- Closes the right end of a bench machine's housing and carries two buttons. 300 a year.
- The housing is a folded steel shell, 1.5 mm thick. From its lower front corner, its outer section is 380 mm deep. The front rises 106.4 mm, then slopes up at 25° over 55 mm of depth to a deck 132 mm high. At 326 mm back, the deck falls at 15° to 117.5 mm at the rear. Outer corners have a 3 mm radius. Underneath, lips reach 55 mm in from front and rear, and the shell is open between them.
- The piece lies inside the shell, flush with its end.
- Buttons: an emergency stop with a 40 mm head, and a seldom used air button. Both have 22 mm necks, reach 38 mm inward and take nuts 27 mm across flats.
- The two must not be mistaken for each other.
- Inside, hoses fill the lowest 45 mm from 170 to 280 mm back.
- Dry workshop, hand pressure on the buttons.

The shell sets the outline: its outer section less 1.5 mm all round, which gives 377 × 129 mm with corners of 1.5 mm radius. I cut it by laser from 1.5 mm DC01, the shell's own thickness, so that the two weld evenly. Powder coating follows the welding.

Both holes are cut to 22.3 mm, which leaves 0.3 mm of play on the necks, and about 0.15 mm once some 0.07 mm of coating lies on their walls. The emergency stop sits 180 mm back and 76 mm up. Its nut then ends about 60 mm up, clear of the hoses. The air button sits 45 mm back and 55 mm up. The centres are 137 mm apart, so a hand that strikes the large head is unlikely to press the other button.

The piece stays flat: the shell supports it along the front, top and rear, and it needs no bends.

CAD program (CadQuery, mm):

```python
"""Right side."""

import math
import cadquery as cq

BASE_H = 132
BASE_D, DECK_D, REAR_SLOPE = 380, 326, 15  # behind the deck it falls away
SHEET, BEND_R = 1.5, 1.5
SLOPE, SLOPE_RUN = 25, 55
PANEL_PLAY = 0.3
STOP_YZ = (180, 76)
RETURN_YZ = (45, 55)
BUTTON_D = 22
REAR_H = BASE_H - (BASE_D - DECK_D) * math.tan(math.radians(REAR_SLOPE))


def base_section(inset):
    """The base seen from the side, to its outer face or a sheet inside it."""
    front = BASE_H - SLOPE_RUN * math.tan(math.radians(SLOPE))
    section = (
        cq.Workplane("YZ")
        .polyline([(0, 0), (BASE_D, 0), (BASE_D, REAR_H), (DECK_D, BASE_H), (SLOPE_RUN, BASE_H), (0, front)])
        .close()
    )
    return section.offset2D(-inset) if inset else section


def make_left_side():
    return base_section(SHEET).extrude(SHEET / 2, both=True).edges("|X").fillet(BEND_R)


result = (
    make_left_side()
    .faces(">X")
    .workplane(origin=(0, 0, 0))
    .pushPoints([STOP_YZ, RETURN_YZ])
    .hole(BUTTON_D + PANEL_PLAY)
)
```
